An end-suction water pump draws through a horizontal DN80 PN16 flange on its casing, and this part lets a fitter screw a G3 pipe onto it. It faces the casing's raised face, 138 mm across and 3 mm high, through a rubber gasket of 89 × 144 mm squeezed to 2 mm, and must match eight 18 mm holes for M16 bolts on a 160 mm circle, which straddle the centre lines of a casing flange 20 mm thick; a plastic transport cap pushes 11.5 mm into the thread from outside. The joint holds clean cold water at 10 bar, with a 15 bar test, the part may reach at most 90 mm in front of the casing's face, and 3,000 are needed a year.

At the test the water can push the joint apart with π/4 × 138² × 1.5 = 22 kN, or 2.8 kN on each of the eight bolts. I cast the part in iron in sand, because cutting a 200 mm rim and a 112 mm hub from solid would turn nearly half the metal into chips. The faces and thread are then turned and the holes drilled.

The rim is 17 mm thick behind a 3 mm raised face, the same as the casing's flange. A 60 mm bolt then passes both flanges, the gasket, a 3 mm washer and a 13 mm nut: 20 + 2 + 20 + 3 + 13 = 58 mm. The two raised faces and the gasket keep the rims 8 mm apart, so the bolts squeeze only the gasket.

The hub adds 6 mm and makes the thread 26 mm long, about ten full turns. It leaves 12 mm of wall round the thread. Both ends are chamfered by 1 mm to start the pipe.

The part in build123d (millimetres):

```python
"""Inlet counter flange. Its raised face lies on z = 0, 2 mm in front of the casing's face, and z points away from the casing."""

from build123d import *

INLET = dict(bore=80, rim=200, circle=160, bolts=8, face=138, gasket=2, raised=3, hub=112, hub_high=6, thread=87.88)
FLANGE_RIM = 17
FLANGE_HOLE = 18


def outline(points, plane=Plane.XY):
    """A face through corners (u, v) or (u, v, corner radius)."""
    turning = sum(a[0] * b[1] - a[1] * b[0] for a, b in zip(points, points[1:] + points[:1]))
    with BuildSketch(plane) as sketch:
        Polygon(*[p[:2] for p in (points if turning > 0 else points[::-1])], align=None)
        for p in points:
            if len(p) > 2:
                fillet(sketch.vertices().sort_by_distance((p[0], p[1], 0))[0], p[2])
    return sketch.sketch


port = INLET

top = port["raised"] + FLANGE_RIM
mouth, bore = top + port["hub_high"], port["thread"] / 2
with BuildPart() as flange:
    revolve(outline([(bore + 1, 0), (port["face"] / 2, 0), (port["face"] / 2, port["raised"]), (port["rim"] / 2, port["raised"], 1),
                     (port["rim"] / 2, top, 1.5), (port["hub"] / 2 + 1, top, 2), (port["hub"] / 2, mouth, 1.5), (bore + 1, mouth),
                     (bore, mouth - 1), (bore, 1)], Plane.XZ), Axis.Z)
    with PolarLocations(port["circle"] / 2, port["bolts"], 180 / port["bolts"]):
        Hole(FLANGE_HOLE / 2)

result = flange.part
```
